One person pushes a 240 kg workshop cart by this bar, 1080 mm above the floor, and may lean on it with 300 N at a door sill. It closes the handle between two steel weld elbows, whose open ends are 40 mm square with a 2.5 mm wall and face each other 620 mm apart. The finished handle is welded shut all round and then powder coated in an oven. Gloved hands hold it, in all the dirt of a welding shop. 300 are needed a year.

The elbows all but ask for the same tube: 40 × 40 × 2.5 mm in S235, sawn square at 620 mm. Wall then meets wall, and the weld runs round without a step under the hand. The tube's 4 mm outer corners are kind to a glove.

Strength isn't the limit. Taken as simply supported, 300 N in the middle gives 300 × 620 / 4 = 46,500 N·mm. Over a section modulus of about 4,200 mm³ that is some 11 MPa.

One hole is added: 4 mm, through one wall at mid-length. Air heated by welding and by the oven would otherwise blow through the last of the weld or the soft powder. It goes on the underside, where dirt doesn't fall in.

The model, in CadQuery:

```python
"""Handle bar. It lies along z, from one sawn end at 0; -x is its underside on the cart."""

import cadquery as cq

CART_W, POST, RAIL_WALL, RAIL_R = 720, 40, 2.5, 4
ELBOW_R = 50  # outside radius of the handle's weld elbows


def vent_hole(size, length):
    """Lets hot air out of a tube that is welded shut"""
    return cq.Workplane("YZ", origin=(-size / 2, 0, length / 2)).circle(4 / 2).extrude(RAIL_WALL + 1)


def square_tube(size, length):
    """Along z from 0."""
    bore = size - 2 * RAIL_WALL
    inside = (
        cq.Workplane("XY")
        .box(bore, bore, length, centered=(True, True, False))
        .edges("|Z")
        .fillet(RAIL_R - RAIL_WALL)
    )
    return (
        cq.Workplane("XY")
        .box(size, size, length, centered=(True, True, False))
        .edges("|Z")
        .fillet(RAIL_R)
        .cut(inside)
        .cut(vent_hole(size, length))
    )


result = square_tube(POST, CART_W - 2 * ELBOW_R)
```
